This is the front face of a robotic mower's upper body. It holds a stereo camera and its window, and takes knocks from twigs. Rain may get behind it.

Datum: ground z = 0, centre line x = 0, y rearward; mm.
- Wall behind, at y = −203: 4.2 screws come forward through it at (x ±65, z 236) and (±60, 152).
- Hood around it: inner sides at x = ±84.5 at z 245, widening to ±85.8 at z 127. Its underside, at z 286 over the middle of the nose's top edge, slopes 8.4° down to the front and rounds off into the sides.
- Apron below: top at z = 126.
- Camera: sealed case 80 × 20, its front 12.6 ahead of its flange. Lens barrels, 14 thick, stand at x ±29, z 255 and reach 3.4 ahead of the case. The flange takes 2.9 screws at x ±48, z 255.
- Each lens has a foam ring, 15 × 20 and 2 thick, that should be squeezed by about 30 %.
- Window: glass 89 × 22 × 1 on 0.5 tape, in front of the lenses.

Each lens must see 50° outward, up and down. Stay behind y = −300. Full sun. 20,000 a year.

Sun on a dark face points to ASA, moulded with 2.5 mm walls and drawn forward, so that bosses and recess come out without slides.

The glass lies in a recess with a floor of 90 × 23 mm, about 11 mm behind the face at lens height, where a twig is unlikely to strike it. The recess flares toward its mouth; each lens then sees more than 55° outward, up and down.

Behind the floor, two bosses stop 14 mm from the wall's back. The camera's case reaches 12.6 mm ahead of its flange, which leaves 1.4 mm for the 2 mm foam: the 30 % asked for. The lens barrels stand in 15 mm holes.

Four long bosses reach back to the wall and take its screws. The sides keep 0.3 to 0.4 mm from the hood above z 245; below, the hood widens and the gap grows to about 1.2 mm. Where the recess meets the inside, corners are rounded by half the wall.

CAD program (FreeCAD, mm):

```python
"""Nose."""

import math

import FreeCAD as App
import Part
from FreeCAD import Vector

FORE = Vector(0, -1, 0)
AFT = Vector(0, 1, 0)
SIDES = (1, -1)
SKIN = 2.5
RIB_COVE = 0.8
PILOT = {2.9: 2.5, 3.5: 3.0, 4.2: 3.6}  # by the size of the thread-forming screw
BOSS = {2.9: 6.2, 3.5: 7.2, 4.2: 8.4}
SEAM_SLOPE = 0.128
TOWER_FOOT, TOWER_TOP, TOWER_Z = [(80, -204, 10), (82, 164, 76)], [(77, -202.4, 8), (77, 96, 62)], 110
NOSE_SCREWS = [(65, 236), (60, 152)]  # x, z
RAKE, CROWN_Z = 8.4, 320
RAKED = App.Placement(Vector(0, 0, CROWN_Z), App.Rotation(Vector(1, 0, 0), RAKE))
HOOD_X = 87
HOOD_FLAT = 32
HOOD_END = 254
HOOD_CORNER = 38
HOOD_ROUND = (40, 24)  # depth of the shoulders at the nose and at the tail
NOSE_LINE = [(-207, 298, 0), (-241, 240, 120), (-261, 184, 52), (-205.5, 124, 0)]
CHEEK_FOOT = (-184, 127)
TRAY_Z = -38
VISOR = [(-240, 292, 0), (-267, 186, 42), (-226, 150, 0)]
VISOR_FRONT, VISOR_BACK = (-270, 58, 275), (-206, 66, 286)  # y, half width, top
VISOR_ROOT = (60.2, -252.4, 185.8)  # where the visor's side meets the nose's face
RECESS_MOUTH, RECESS_FLOOR = (-262, 56, 219, 274), (-237, 45, 243, 266)  # y, half width, bottom, top
STEREO_X, STEREO_Z, STEREO_SCREWS = 29, 255, 48
LENS_SEAL = (15, 20, 2)


def loop(corners):
    """A closed wire through corners (x, y, z, radius), each rounded by its radius."""
    turns = []
    for before, corner, after in zip([corners[-1], *corners], corners, [*corners[1:], corners[0]]):
        at, radius = Vector(*corner[:3]), corner[3]
        if not radius:
            turns.append((at,))
            continue
        back, on = (Vector(*before[:3]) - at).normalize(), (Vector(*after[:3]) - at).normalize()
        half = back.getAngle(on) / 2
        reach = radius / math.tan(half)
        middle = at + (back + on).normalize() * (radius / math.sin(half) - radius)
        turns.append((at + back * reach, middle, at + on * reach))
    edges = []
    for turn, following in zip(turns, [*turns[1:], turns[0]]):
        if len(turn) == 3:
            edges.append(Part.Arc(*turn).toShape())
        edges.append(Part.LineSegment(turn[-1], following[0]).toShape())
    return Part.Wire(edges)


def whole(half):
    return [*half, *((-x, y, r) for x, y, r in reversed(half))]


def both(places):
    """Each place, and its twin on the other side."""
    return [(side * x, *rest) for x, *rest in places for side in SIDES]


def oblong(width, length, radius, x=0, y=0):
    return [(x + a * width / 2, y + b * length / 2, radius) for a, b in ((1, -1), (1, 1), (-1, 1), (-1, -1))]


def inset(outline, depth, least=0.4):
    """The outline drawn in by depth all round; no rounded corner gets tighter than least."""
    sense = math.copysign(1, sum(a[0] * b[1] - b[0] * a[1] for a, b in zip(outline, [*outline[1:], outline[0]])))
    corners = []
    for before, (x, y, radius), after in zip([outline[-1], *outline], outline, [*outline[1:], outline[0]]):
        a = Vector(x - before[0], y - before[1], 0).normalize()
        b = Vector(after[0] - x, after[1] - y, 0).normalize()
        shift = Vector(-a.y - b.y, a.x + b.x, 0) * (sense * depth / (1 + a.dot(b)))
        corners.append((x + shift.x, y + shift.y, radius and max(radius - depth * sense * math.copysign(1, a.cross(b).z), least)))
    return corners


def level(outline, z, depth=0, slope=0):
    """The outline, drawn in by depth, on a plane that rises to the rear by slope."""
    return loop([(x, y, z + slope * y, r) for x, y, r in inset(outline, depth)])


def upright(profile, x, depth=0):
    return loop([(x, y, z, r) for y, z, r in inset(profile, depth)])


def facing(outline, y, depth=0):
    return loop([(x, y, z, r) for x, z, r in inset(outline, depth)])


def stack(*wires, smooth=False):
    return Part.makeLoft(list(wires), True, not smooth, False, 8)


def taper(length, draft):
    return abs(length) * math.tan(math.radians(draft))


def across(profile, x0=-300, x1=300, depth=0):
    return Part.Face(upright(profile, x0, depth)).extrude(Vector(x1 - x0, 0, 0))


def rod(at, way, d, length):
    return Part.makeCylinder(d / 2, length, Vector(*at), way)


def post(at, way, d, length, draft=0.6):
    """A boss or core pin of diameter d at its tip, which widens toward its root."""
    return Part.makeCone(d / 2, d / 2 + taper(length, draft), length, Vector(*at), way)


def cored(at, way, d, length):
    """A moulded hole of diameter d at its mouth, which narrows with its depth."""
    return post(at, way, d, length, -0.7)


def nearest(shapes, x, y, z):
    point = Part.Vertex(x, y, z)
    return min(shapes, key=lambda shape: shape.distToShape(point)[0])


def roof(y, depth):
    """Height of the raked plane at that depth under the hood's crown."""
    return CROWN_Z + y * math.tan(math.radians(RAKE)) + depth / math.cos(math.radians(RAKE))


def hood_form(wall):
    """The hood before it is trimmed, in the raked frame; with a wall's thickness, the room under it."""
    front, levels = -320, []
    for k in range(8):
        turn = math.radians(90 * k / 7)
        out, up = math.cos(turn) ** 0.85 if k < 7 else 0, math.sin(turn) ** 0.85
        x = HOOD_FLAT + (HOOD_X - HOOD_FLAT - wall) * out
        end = HOOD_END - 40 + (40 - wall) * out
        nose, tail = (-wall - (depth - wall) * (1 - up) for depth in HOOD_ROUND)
        slope = (tail - nose) / (HOOD_END + 220)
        levels.append((whole([(x, front - wall, 0), (x, end, 10 + (HOOD_CORNER - 10 - wall) * out)]), nose + 220 * slope, slope))
    crown = stack(*(level(outline, z, 0, slope) for outline, z, slope in levels), smooth=True)
    outline, z, slope = levels[0]
    skirt = stack(level(outline, -200 - wall, -1.7), level(outline, z, 0, slope))
    return crown.fuse(skirt).removeSplitter()


def behind_nose(depth):
    """The side view of all that lies so far behind the nose's face."""
    return inset([*NOSE_LINE, (NOSE_LINE[-1][0], 60, 0), (400, 60, 0), (400, 420, 0), (-207, 420, 0)], depth)


def nose_form(wall):
    """The nose's face and the visor that stands out of it."""
    def section(y, x, top):
        return facing(oblong(2 * x, top - 140, 16, 0, (top + 140) / 2), y, wall)

    side_view = [*VISOR, (-200, 150, 0), (-200, 292, 0)]
    form = stack(section(*VISOR_FRONT), section(*VISOR_BACK)).common(across(side_view, depth=wall))
    if wall:
        # the rim of the visor's front, without the lines that cross the front
        rim = [e for e in form.Edges
               if e.BoundBox.YMax < VISOR[-1][0] + 2 * wall
               and (abs(e.CenterOfMass.x) > 1 or e.CenterOfMass.z > 250)]
        form = form.makeFillet(wall / 2, rim)
    return form.fuse(across(behind_nose(wall), -100 - wall, 100 + wall)).removeSplitter()


def recess(wall):
    def section(y, x, low, high, r):
        return facing(oblong(2 * x, high - low, r, 0, (low + high) / 2), y, -wall)

    y, *floor = RECESS_FLOOR
    return stack(section(*RECESS_MOUTH, 12), section(y + wall, *floor, 4))


def tower_face(z):
    """The tower's front wall at that height."""
    low_y, high_y = TOWER_FOOT[0][1], TOWER_TOP[0][1]
    low_z = TOWER_Z + 12 + SEAM_SLOPE * low_y
    return low_y + (high_y - low_y) * (z - low_z) / (roof(high_y, TRAY_Z) - low_z)


back = RECESS_FLOOR[0] + SKIN

# the room behind the skin
room = nose_form(SKIN).cut(recess(SKIN))
pierced = next(f for f in room.Faces if len(f.Wires) > 1)  # the visor's front, around the recess
room = room.makeFillet(SKIN / 2, min(pierced.Wires, key=lambda w: w.Length).Edges)
posts = [post((x, tower_face(z - 4), z), FORE, BOSS[4.2], 50) for x, z in both(NOSE_SCREWS)]
posts += [post((x, back + 14, STEREO_Z), FORE, BOSS[2.9], 24) for x in (STEREO_SCREWS, -STEREO_SCREWS)]
room = room.cut(posts)

nose = nose_form(0).cut(room)
nose = nose.common(hood_form(SKIN + 0.3).transformed(RAKED.toMatrix()))
outline = oblong(2 * (HOOD_X - SKIN + 0.2), 200, 0, 0, CHEEK_FOOT[1] + 100)
nose = nose.common(stack(facing(outline, -200), facing(outline, -280, 1.2)))
nose = nose.cut(recess(0))
nose = nose.makeFillet(RIB_COVE, nearest(nose.Faces, 0, RECESS_FLOOR[0], STEREO_Z).Edges)
nose = nose.makeFillet(RIB_COVE, [nearest(nose.Edges, *place) for place in both([VISOR_ROOT])])

holes = [rod((x, back - 4, STEREO_Z), AFT, LENS_SEAL[0], 6) for x in (STEREO_X, -STEREO_X)]
holes += [cored((x, back + 15, STEREO_Z), FORE, PILOT[2.9], 14) for x in (STEREO_SCREWS, -STEREO_SCREWS)]
holes += [cored((x, tower_face(z) + 1, z), FORE, PILOT[4.2], 36 if z > 200 else 22) for x, z in both(NOSE_SCREWS)]
nose = nose.cut(holes)

result = nose
Part.show(result)
```
